A spring clamp on a drone controller presses on a phone's long edge with 5 to 7 N, and this pad is what touches the phone. It sits in a recess of the clamp's head that is 30 mm wide at its floor and 33.2 mm at its mouth, 5.1 mm away; that floor leans back by 0.7° on its way up; the phone, about 7 mm thick, lies with its back on the clamp's slider, and the head rises 22.6 mm above that slider. When the clamp is closed without a phone, the pad enters a notch in the controller's housing, 25 mm wide at its bottom and 28.6 mm at its mouth, 3 mm away; its bottom is 8.4 mm from the recess floor. The phone must not be scratched or lift out. Yearly need: 100,000.

The pad must grip glass and metal without marking them, so it is TPU. Moulding gives it the hook that a strip cut from sheet would lack.

It fills the recess and is glued to its floor. Draft leans the pad's back and that floor apart, so the gap between them grows from 0.05 mm at the foot to 0.6 mm at the top. A thin glue would hold only the foot, so it must be an elastic one that fills 0.6 mm. The front narrows to 24.2 mm and stands 8.1 mm from that floor, so it enters the housing's notch with 0.3 mm left in front.

Below the front, the pad is cut back by about 2 mm to a height of 8 mm over the slider. The phone's edge stands in there, and the lip above reaches over it. The lip's underside slopes at 45°, which guides a phone down as the clamp pulls in. This space is open at the foot, so the mould's core rises under the lip and no slide is needed.

A hollow from below leaves about 1.5 mm behind the phone's edge, which lets the face give a little.

The model, in FreeCAD:

```python
"""Clamp pad, in the controller's coordinates: the slider's top is at z = -23, the recess floor at y = 59, and the phone lies toward -y."""

import math
import FreeCAD as App
import Part
from FreeCAD import Vector

DRAFT = 0.7
SHOULDER_START, SHOULDER_ANGLE = 37, 14  # the housing's top edge falls toward each side
CASE_X = 73.2
CASE_Y = (-60, 56.8)
CASE_PLAN = [(CASE_X, CASE_Y[0], 21), (CASE_X, CASE_Y[1] - (CASE_X - SHOULDER_START) * math.tan(math.radians(SHOULDER_ANGLE)), 6), (SHOULDER_START, CASE_Y[1], 8), (27, CASE_Y[1], 2), (24, 53.6, 2), (14.3, 53.6, 0.8), (12.5, 50.6, 2)]  # right half of the housing's outline; the last two corners are the notch
CLAMP_Y = (53.9, 63.4)
CLAMP_FACE = 59
CLAMP_TOP = -0.4
JAW_LIP, JAW_LIP_Z = 2, -15  # the pad reaches over the phone's edge
SLIDER_Z = (-27.3, -23)


def tan(degrees):
    return math.tan(math.radians(degrees))


def outline(corners, z):
    """A closed wire at height z through corners (x, y, radius), rounded where the radius is not 0."""
    points = [Vector(c[0], c[1], z) for c in corners]
    turns = []
    for k, corner in enumerate(corners):
        at, radius = points[k], corner[2] if len(corner) > 2 else 0
        if not radius:
            turns.append((at,))
            continue
        back = (points[k - 1] - at).normalize()
        on = (points[(k + 1) % len(points)] - at).normalize()
        half = back.getAngle(on) / 2
        reach = radius / math.tan(half)
        middle = at + (back + on).normalize() * (radius / math.sin(half) - radius)
        turns.append((at + back * reach, middle, at + on * reach))
    edges = []
    for turn, following in zip(turns, turns[1:] + turns[:1]):
        if len(turn) > 1:
            edges.append(Part.Arc(*turn).toShape())
        if (following[0] - turn[-1]).Length > 1e-6:
            edges.append(Part.LineSegment(turn[-1], following[0]).toShape())
    return Part.Wire(edges)


def inset(corners, by):
    """The same counter-clockwise outline, so much smaller all round."""
    points = [Vector(c[0], c[1], 0) for c in corners]
    moved = []
    for k, corner in enumerate(corners):
        a = (points[k] - points[k - 1]).normalize()
        b = (points[(k + 1) % len(points)] - points[k]).normalize()
        at = points[k] + Vector(-a.y - b.y, a.x + b.x, 0) * (by / (1 + a.dot(b)))
        radius = max(corner[2] - math.copysign(1, a.cross(b).z) * by, 0.2) if len(corner) > 2 and corner[2] else 0
        moved.append((at.x, at.y, radius))
    return moved


def both_sides(half):
    """A whole outline from its right half."""
    return [*half, *[(-c[0], *c[1:]) for c in half[::-1]]]


def box(x0, x1, y0, y1, r=0):
    return [(x0, y0, r), (x1, y0, r), (x1, y1, r), (x0, y1, r)]


def slab(corners, z0, z1, draft):
    """An outline at z0, drawn to z1; with draft it narrows on the way."""
    start = outline(corners, z0)
    end = outline(inset(corners, abs(z1 - z0) * tan(draft)), z1)
    return Part.makeLoft([start, end], True, True)


PAD_PLAN = both_sides([(12.1, CASE_PLAN[-1][1] + 0.3, 1.6), (13.9, CLAMP_Y[0] + 0.1), (16, CLAMP_Y[0] + 0.1), (14.8, CLAMP_FACE, 0.6)])


def under_pad_lip():
    face = box(-20, 20, 40, PAD_PLAN[0][1] + JAW_LIP + 0.15)
    return slab(face, JAW_LIP_Z, JAW_LIP_Z + JAW_LIP + 0.5, 45).fuse(slab(face, JAW_LIP_Z, SLIDER_Z[1], -DRAFT))


pad = slab(PAD_PLAN, SLIDER_Z[1], CLAMP_TOP - 0.8, DRAFT)
pad = pad.cut(under_pad_lip())
pad = pad.cut(slab(box(-12, 12, PAD_PLAN[0][1] + JAW_LIP + 1.7, CLAMP_FACE - 1.4, 0.5), SLIDER_Z[1], CLAMP_TOP - 3, DRAFT))

result = pad.removeSplitter()
Part.show(result)
```
